Each arm of a show quadcopter carries a motor and, beyond it, a guard, with the motor's wires hidden inside; 12,000 are needed a year at a low price. All lengths run from its root end. A socket 12.0 mm square grips the first 27.5 mm, with a horizontal M2.5 cross bolt at 12.5, and a round connector of 9.8 mm enters the root by 2.5 mm. The motor's saddle fits over the same 12 mm section with cross bolts at 115.2 and 143.2, and its 7.2 mm wire spigot enters from above at 138.2. The guard meets the far end at 264.7 with a cross bolt at 255.2, and its plug is made to suit the arm. Sleeves inside support the bolts. The motor pulls up with 11 N at 129.2 mm, outdoors and in rain.

A square tube suits this arm: the socket and saddle can't turn on it, and cross bolts find flat walls. I saw it from phenolic laminate tube and drill it in a jig, so it needs no mould.

The wall is 1 mm, which leaves a 10 mm bore for the 9.8 mm connector. Bending is worst at the socket's mouth: 11 N × 101.7 mm = 1.1 N m. Over a section modulus of about 142 mm³ that is 8 MPa, low for this laminate. Carbon would be stiffer, but the strength doesn't call for its price. At 7 GPa the arm rises about 0.6 mm under the motor.

The 2.8 mm bolt holes run sideways at mid-height, where bending stress is near zero. The 7.4 mm wire hole goes through the top wall only. It lies outboard of the motor's axis, where hardly any of the thrust's bending is left.

The part in FreeCAD (millimetres):

```python
"""Arm. Square tube along x from its root."""

import FreeCAD as App
import Part
from FreeCAD import Vector

M25_CLEAR = 2.8
MOTOR_R = 179
TIP_R = 313
ARM, ARM_R = 12, 1.2
ARM_WALL = 1
ARM_BORE = ARM - 2 * ARM_WALL
PHASE_FLANGE = 1.2
BLOCK_R = 62.3
BLOCK_L = 30
BLOCK_SHOULDER = 1.3
ARM_FROM = BLOCK_R - BLOCK_L / 2 + BLOCK_SHOULDER + PHASE_FLANGE
SEAT_SCREW = 14
SPIGOT_X = 9
SPIGOT_HOLE = 7.4
ARM_BOLTS_AT = (BLOCK_R, MOTOR_R - SEAT_SCREW, MOTOR_R + SEAT_SCREW)
END_RECESS = 1.5  # the arm's end goes this far into the recess in the guard's inner face
END_BOLT = 8
ARM_L = TIP_R + END_RECESS - ARM_FROM


def rounded_bar(width, radius):
    """Square bar along x, centred on the axis, with its long edges rounded."""
    bar = Part.makeBox(ARM_L, width, width, Vector(0, -width / 2, -width / 2))
    return bar.makeFillet(radius, [e for e in bar.Edges if e.BoundBox.XLength > ARM_L / 2])


arm = rounded_bar(ARM, ARM_R).cut(rounded_bar(ARM_BORE, ARM_R - ARM_WALL))

for r in (*ARM_BOLTS_AT, TIP_R - END_BOLT):
    arm = arm.cut(Part.makeCylinder(M25_CLEAR / 2, 2 * ARM, Vector(r - ARM_FROM, -ARM, 0), Vector(0, 1, 0)))

arm = arm.cut(Part.makeCylinder(SPIGOT_HOLE / 2, ARM, Vector(MOTOR_R + SPIGOT_X - ARM_FROM, 0, 0)))

result = arm
Part.show(result)
```
